- Cools the 1,400 W motor of a tile saw: draws air along the motor and throws it out sideways.
- Turns with the armature at 26,700 rpm, in one direction.
- Shaft: 11.04 mm with a straight knurl, 11.35 mm over its ridges. Datum: the shaft's shoulder on the motor side; sizes run toward the gears.
- The front bearing's inner ring starts at 15 mm. Fixed housing bosses reach back to 13.5 mm.
- Air arrives through a 50 mm hole in a fixed plate, which lies 1.5 mm on the motor's side of the datum.
- The housing leaves a radius of about 40 mm.
- The armature is balanced with this part fitted.
- Warm air with some stone dust.
- 30,000 a year.

The air comes in at the middle and leaves at the rim, so this is a radial fan: a closed disc toward the gears with straight blades facing the inlet plate. At 70 mm across its rim runs at 98 m/s. The stress in the disc is of the order of ρv² = 1,360 x 98² = 13 MPa, which PA6-GF30 carries easily.

There are 16 blades, 8 mm high and 1.6 mm thick. Eight run in to the hub and stiffen the disc, which would otherwise dish, as all the blades pull on one side of it. The other eight stop at a radius of 18.5 mm and leave the inlet open. The disc keeps 3 mm from the bosses.

The hub is 14.8 mm long, filling the room between shoulder and bearing but for 0.2 mm. It is moulded through a diaphragm in the bore, so it fills evenly all round, and then reamed to 11 mm for a press fit on the knurl.

CAD program (CadQuery, mm):

```python
"""Fan. Pressed on the shaft's knurl, between the shoulder and the front bearing. Every other blade runs in to the hub, so the disc doesn't dish at speed.
z = 0 is the disc's face toward the gears, and z runs toward the motor: the shaft's shoulder, the brief's datum, lies at z = 10.5."""

import cadquery as cq

FAN_D = 70
FAN_BORE = 11
FAN_H = 10.5
FAN_T = 2.5
FAN_NOSE = 4.3
FAN_BLADES = 16


def turned(*profile):
    """A solid of revolution about z, from (diameter, z) corners."""
    return (
        cq.Workplane("XZ")
        .polyline([(d / 2, z) for d, z in profile])
        .close()
        .revolve(360, (0, 0, 0), (0, 1, 0))
    )


fan = turned((FAN_BORE, -FAN_NOSE), (14.2, -FAN_NOSE), (15, 0), (FAN_D, 0), (FAN_D, FAN_T), (16.4, FAN_T), (16, FAN_H), (FAN_BORE, FAN_H))
for length, start in ((27.5, 0), (16, 360 / FAN_BLADES)):
    blades = (
        cq.Workplane("XY", origin=(0, 0, FAN_T))
        .polarArray(FAN_D / 2 - 0.5 - length / 2, start, 360, FAN_BLADES // 2)
        .rect(length, 1.6)
        .extrude(FAN_H - FAN_T, taper=1)
    )
    fan = fan.union(blades)

result = fan
```
